The fuselage of a small drone hangs from its wing by bolts through a 4 mm plywood deck. The deck needs reinforcing where the two front bolts pull.

Datum: the line through the front bolts, on the centreline, at the deck's underside.

- Bolts: 21 mm to each side. Their T-nuts have flanges 14 mm across and 1 mm thick, which seat on the deck's underside.
- Load: 190 N upward on each bolt at 3 g.
- Deck: solid from 27 mm behind the datum to 42 mm ahead.
- A former's rear face stands 36 mm ahead.
- Belly walls: about 130 mm apart, drawing in slightly downward and aft.
- Cables pass 6.5 mm below the deck.
- Dry conditions; three needed a year.

The bolts try to bend the deck upward between the belly walls. The moment is about 190 N × 44 mm = 8.4 N m. In the 4 mm deck alone, with some 63 mm of net width, that gives 50 MPa.

I glue a second 4 mm plywood layer below it. At the nut holes 46 mm of width remains, and the 8 mm stack carries the same moment at about 17 MPa. It also stays clear of the cables.

The piece is 61 mm long fore and aft, from just ahead of the rear opening to a glue gap short of the former. Its sides follow the belly, so the doubling reaches almost to the walls. Two 15 mm holes clear the 14 mm flanges, which therefore still seat on the deck itself. A flat outline with two holes suits laser cutting.

The model, in build123d:

```python
"""Deck beam. Doubles the deck under the front wing bolts.
The brief's datum lies at x = 0, y = 630, z = 4, on the face that is glued to the deck; y points forward and z up."""

import math
from bisect import bisect
from functools import cache
from itertools import accumulate
from build123d import *

SIDES = (-1, 1)
BOND = 0.1  # glue line
CORE_T = 4
PLY = 3
WING_TE = 400
BOLT_X = 21
BOLT_YS = (93, 230)
HULL_W, HULL_DOWN, HULL_UP, HULL_FULL, HULL_DRAFT = 68, 80, 52, (2.6, 3.2), 3
BELLY_WALL = 1.3
BELLY_ROWS = [(375, 18, 8), (405, 26, 15), (460, 44, 43), (520, 58, 65), (590, 66, 77), (650, HULL_W, HULL_DOWN), (950, HULL_W, HULL_DOWN), (1365, HULL_W, HULL_DOWN)]
FORMERS = (668, 780, 890, 1015, 1232)
BEAM_Y = (605, FORMERS[0] - CORE_T / 2 - BOND)
T_NUTS = {3: (4.2, 10, PLY), 4: (5.5, 14, CORE_T)}  # thread: barrel, flange, board
FORWARD = Plane((0, 0, 0), x_dir=(0, 1, 0), z_dir=(0, 0, 1))
CUT = Mode.SUBTRACT


def holes(d, spots):
    with Locations(*spots):
        Circle(d / 2, mode=CUT)


def hoop(x, y0, y1, z0, z1, n, mid, slope, side):
    """The outline across X at x: y0 to y1 wide at height mid, z0 to z1 high, as full as n (above, below), with draft."""
    y, half, edges = (y0 + y1) / 2, (y1 - y0) / 2, []
    for high, power in zip((z1 - mid, z0 - mid), n):
        lean = min(slope * abs(high), 0.6 * half)
        turns = [k * math.pi / 400 for k in range(401)]
        rise = [abs(math.sin(t)) ** (2 / power) if 0 < k < 400 else 0 for k, t in enumerate(turns)]
        fine = [Vector(x, y + (half - lean * r) * math.copysign(abs(math.cos(t)) ** (2 / power), math.cos(t)), mid + high * r) for t, r in zip(turns, rise)]
        run = [0, *accumulate((b - a).length for a, b in zip(fine, fine[1:]))]
        spots = [(bisect(run, s := run[-1] * k / 12) - 1, s) for k in range(1, 12)]
        points = [fine[0], *(fine[i] + (fine[i + 1] - fine[i]) * ((s - run[i]) / (run[i + 1] - run[i])) for i, s in spots), fine[-1]]
        ways = [Vector(0, -lean, way * high).normalized() * (run[-1] / 12) for way in (1, -1)]
        edges.append(Edge.make_spline(points, ways, parameters=list(range(13)), scale=False))
    return Wire([edges[side < 0], Edge.make_line((x, y0, mid), (x, y1, mid))] if side else edges)


def dome(row, depth):
    """Rows that close an end over depth."""
    x, y0, y1, z0, z1, above, below, mid = row
    return [(x + depth * (1 - math.sqrt(1 - f * f)), y0 * f, y1 * f, mid + (z0 - mid) * f, mid + (z1 - mid) * f, above, below, mid)
            for f in (0.12, 0.2, 0.3, 0.4, 0.5, 0.6, 0.7, 0.8, 0.87, 0.93, 0.97, 0.99, 1)]


def even(rows, count=0):
    """Rows at even steps, on curves that pass through the given ones and never overshoot them."""
    steps = [math.hypot(b[0] - a[0], max(abs(v - u) for u, v in zip(a[1:5], b[1:5]))) for a, b in zip(rows, rows[1:])]
    rates = [[(v - u) / h for u, v in zip(a, b)] for a, b, h in zip(rows, rows[1:], steps)]
    slopes = [rates[0], *([2 * p * q / (p + q) if p * q > 0 else 0 for p, q in zip(a, b)] for a, b in zip(rates, rates[1:])), rates[-1]]
    out, count = [], count or min(max(round(sum(steps) / 15), 20), 40)
    for i in range(count):
        s, k = i * sum(steps) / (count - 1), 0
        while k < len(steps) - 1 and s > steps[k]:
            s, k = s - steps[k], k + 1
        t, h = s / steps[k], steps[k]
        out.append([(1 + 2 * t) * (1 - t) ** 2 * a + t * (1 - t) ** 2 * h * p + t * t * (3 - 2 * t) * b + t * t * (t - 1) * h * q
                    for a, b, p, q in zip(rows[k], rows[k + 1], slopes[k], slopes[k + 1])])
    return out


def body(rows, wall=0.0, nose=0, side=0, draft=HULL_DRAFT, at=FORWARD):
    """A smooth solid through rows (x, y0, y1, z0, z1, n above, n below, mid), with a dome of depth `nose` at its far end.
    With wall: the room inside it. side: 1 or -1 gives only what lies above or below mid."""
    if wall:
        pairs = [(rows[max(k - 1, 0)], rows[min(k + 1, len(rows) - 1)]) for k in range(len(rows))]
        rows = [(r[0], *(r[i] + wall * math.hypot(1, (b[i] - a[i]) / (b[0] - a[0])) * (1 if i % 2 else -1) for i in range(1, 5)), *r[5:]) for r, (a, b) in zip(rows, pairs)]
        rows = [(rows[0][0] - 1, *rows[0][1:]), *rows[1:-1], (rows[-1][0] + (-wall if nose else 1), *rows[-1][1:])]
    if nose:
        rows = [*rows[:-1], *reversed(dome(rows[-1], wall - nose))]
    slope = math.tan(math.radians(draft))
    return Solid.make_loft([at * hoop(*r[:5], r[5:7], r[7] - side * bool(wall), slope, side) for r in even(rows)])


def slice_of(solid, plane):
    """The face in which a plane cuts a solid, laid flat."""
    with BuildPart():
        cut = section(solid, plane, mode=Mode.PRIVATE)
    return plane.to_local_coords(cut.faces()[0])


HULL_BOLTS = [(s * BOLT_X, WING_TE + y) for y in BOLT_YS for s in SIDES]


@cache
def belly_body(wall=0.0):
    """The belly as it lies on its mould, longer and higher than it is trimmed."""
    return body([(y, -w, w, -deep, HULL_UP, *HULL_FULL, 0) for y, w, deep in BELLY_ROWS], wall, nose=70)


with BuildPart() as part:
    with BuildSketch():
        add(slice_of(belly_body(BELLY_WALL + BOND), Plane.XY.offset(-2 * CORE_T)))
        with Locations((0, sum(BEAM_Y) / 2)):
            Rectangle(200, BEAM_Y[1] - BEAM_Y[0], mode=Mode.INTERSECT)
        holes(T_NUTS[4][1] + 1, HULL_BOLTS[2:])
    extrude(amount=CORE_T, dir=(0, 0, 1))

result = part.part
```
